This is the rear wall of a pedestal that carries a rotating chuck. The datum is the middle of the wall's lower edge, on the base plate, seen from outside.

- Base plate: two M6 screws come up through it at 41 mm left and right, and reach 10.5 mm into the wall.
- Deck: 12 mm thick, butting against the inner face with its middle 126 mm up. Its end has M6 threads at 41 mm left and right.
- Side covers: their inner faces are 120 mm apart. Each is held to the wall's edge by M4 screws at heights of 25 and 105 mm, reaching 8.5 mm in.
- A motor cable leaves through an M12 × 1.5 gland, 39 mm to the right and 78 mm up.
- The deck puts up to 500 N downward on this wall.
- Screw heads must not stand out of the rear face.

We need 300 a year.

Threads in three edges decide the thickness. At 12 mm an M6 thread in the lower edge keeps 3 mm of metal on each side. The load does not: 500 N on 120 × 12 mm is only 0.35 MPa.

The wall is milled from 6061-T6 plate on both faces, 120 wide and 138 high, with its upper corners rounded to 14 mm. The lower M6 threads are 13 mm deep and the M4 threads in the sides 10 mm, so every screw stops short of the end of its thread. They are tapped in a jig, which saves setting the plate on edge in the mill.

Two holes at 126 mm take the deck's screws. Their 11 mm counterbores go 6 mm deep, half the thickness, which hides an M6 head and leaves 6 mm under it. The gland gets a threaded 12 mm hole straight through, so it needs no nut inside the crowded case.

The part in FreeCAD (millimetres):

```python
"""Rear cheek."""

import FreeCAD as App
import Part
from FreeCAD import Vector

PITCH = {3: 0.5, 4: 0.7, 5: 0.8, 6: 1, 8: 1.25, 10: 1.5, 12: 1.75}  # ISO coarse threads
TAP_DRILL = {3: 2.5, 4: 3.3, 5: 4.2, 6: 5, 8: 6.8, 10: 8.5, 12: 10.2}
CLEAR = {3: 3.4, 4: 4.5, 5: 5.5, 6: 6.6, 8: 9, 10: 11}
HEAD_SINK = {3: (6, 3.3), 5: (10, 5.5), 6: (11, 6.5), 8: (14, 8.5)}  # counterbores for ISO 4762 heads
BED_Z = 152
BASE_T = 12
CASE_LEFT = -41
CASE_W = 120
CASE_X = CASE_LEFT + CASE_W / 2
CHEEK_T, CHEEK_H, CHEEK_R = 12, 138, 14
CHEEK_Z = BED_Z + BASE_T
CHEEK_SCREW_XS = (CASE_X - 41, CASE_X + 41)
DECK_T = 12
DECK_Z = 284
GUARD_SCREW_ZS = (25, 105)
GLAND_X = -20
GLAND_Z = 78
GLAND_D = 12
X, Y, Z = Vector(1, 0, 0), Vector(0, 1, 0), Vector(0, 0, 1)
SIDES = (-1, 1)


def sink(point, way, d, depth):
    return Part.makeCylinder(d / 2, depth, point, way)


def tapped(point, way, d, depth):
    """A blind thread, drilled three pitches deeper."""
    thread = sink(point, way, d, depth)
    return thread.fuse(sink(point, way, TAP_DRILL[d], depth + 3 * PITCH[d]))


def make_front_cheek():
    """Lies in its own x-y plane, the outer face up."""
    cheek = Part.makeBox(CASE_W, CHEEK_H, CHEEK_T, Vector(-CASE_W / 2, 0, 0))
    corners = [e for e in cheek.Edges
               if abs(e.CenterOfMass.y - CHEEK_H) < 0.01 and abs(e.CenterOfMass.z - CHEEK_T / 2) < 0.01]
    cheek = cheek.makeFillet(CHEEK_R, corners)
    for x in CHEEK_SCREW_XS:
        point = Vector(x - CASE_X, DECK_Z + DECK_T / 2 - CHEEK_Z, CHEEK_T)
        cheek = cheek.cut(sink(point, Z * -1, CLEAR[6], CHEEK_T))
        cheek = cheek.cut(sink(point, Z * -1, HEAD_SINK[6][0], CHEEK_T / 2))
    for x in CHEEK_SCREW_XS:
        cheek = cheek.cut(tapped(Vector(x - CASE_X, 0, CHEEK_T / 2), Y, 6, 13))
    for s in SIDES:
        for z in GUARD_SCREW_ZS:
            cheek = cheek.cut(tapped(Vector(s * CASE_W / 2, z, CHEEK_T / 2), X * -s, 4, 10))
    return cheek


cheek = make_front_cheek()
gland = Part.makeCylinder(GLAND_D / 2, CHEEK_T + 2, Vector(CASE_X - GLAND_X, GLAND_Z, -1))

result = cheek.cut(gland).removeSplitter()
Part.show(result)
```
